The rear cover of a battery box needs something to screw into. The box itself is 3 mm S355 sheet, so we want a small piece at each of the four screws.

From the box's middle, the screws are at 320 mm to either side, at heights of 400 and 700 mm above the floor. They are M6 and go in from behind. The side walls' inner faces are at 337 mm. The cover, 3 mm thick and about 8 kg, lies flat against the piece. A battery 540 mm wide rolls out between the left and right ones once the cover is off, so stay clear of it by 25 mm. The back of the piece can't be reached with the battery in. Twenty-four a year.

Since nobody can hold a nut behind it, the piece must have its own thread. I use 6.35 mm plate, which gives an M6 screw six full turns. The load is only the cover's weight, about 40 N each if it hangs on two.

The piece is a rectangle, 33.9 x 30 mm, with the hole in its middle. Its outer edge meets the side wall, where it is welded on the side away from the cover, whose edge comes within 1 mm of the wall; its inner edge is at 303 mm, so 33 mm remain to the battery. Being symmetrical, it fits left and right, top and bottom.

It is laser-cut from S355, the same steel as the box, and tapped. Folding a flange on the box's side instead would leave only 3 mm of thread.

The part in build123d (millimetres):

```python
"""Box tab, drawn lying flat about its screw hole: x runs across the box, y up, and z = 0 is the face toward the cover."""

from build123d import *

T3 = 3.04
T6 = 6.35
EDGE_BREAK = 0.4  # ground on the cut edges that a hand meets; small pieces are tumbled instead
BOX_HALF = 340
BOX_TAB = 30
BOX_SCREW_X = 320
CUT = Mode.SUBTRACT


def outline(*points, mode=Mode.ADD):
    turning = sum(a[0] * b[1] - a[1] * b[0] for a, b in zip(points, points[1:] + points[:1]))
    Polygon(*(points if turning > 0 else points[::-1]), align=None, mode=mode)


def holes(points, d, mode=CUT):
    with Locations(*points):
        Circle(d / 2, mode=mode)


def break_edges(plate, shoulders=(), ends=()):
    """Chamfers a plate's outline and openings, and the ends of a folded sheet."""
    rims = [edge for face in plate.faces().filter_by(Axis.Z) for edge in face.edges() if not edge.is_closed]
    rims += [edge for end in ends for edge in plate.edges().filter_by(Axis.Z).sort_by_distance((*end, 0))[:2]]
    chamfer([edge for edge in rims if round(edge.center().X, 2) not in shoulders], EDGE_BREAK)


def flat_piece(t, *points, drilled=(), d=0, dressed=False):
    with BuildPart() as p:
        with BuildSketch():
            outline(*points)
            if drilled:
                holes(drilled, d)
        extrude(amount=t)
        if dressed:
            break_edges(p)
    return p.part


def oblong(x0, x1, y0, y1):
    return (x0, y0), (x1, y0), (x1, y1), (x0, y1)


half = BOX_HALF - T3 - BOX_SCREW_X

result = flat_piece(T6, *oblong(-half, half, -BOX_TAB / 2, BOX_TAB / 2), drilled=[(0, 0)], d=6)
```
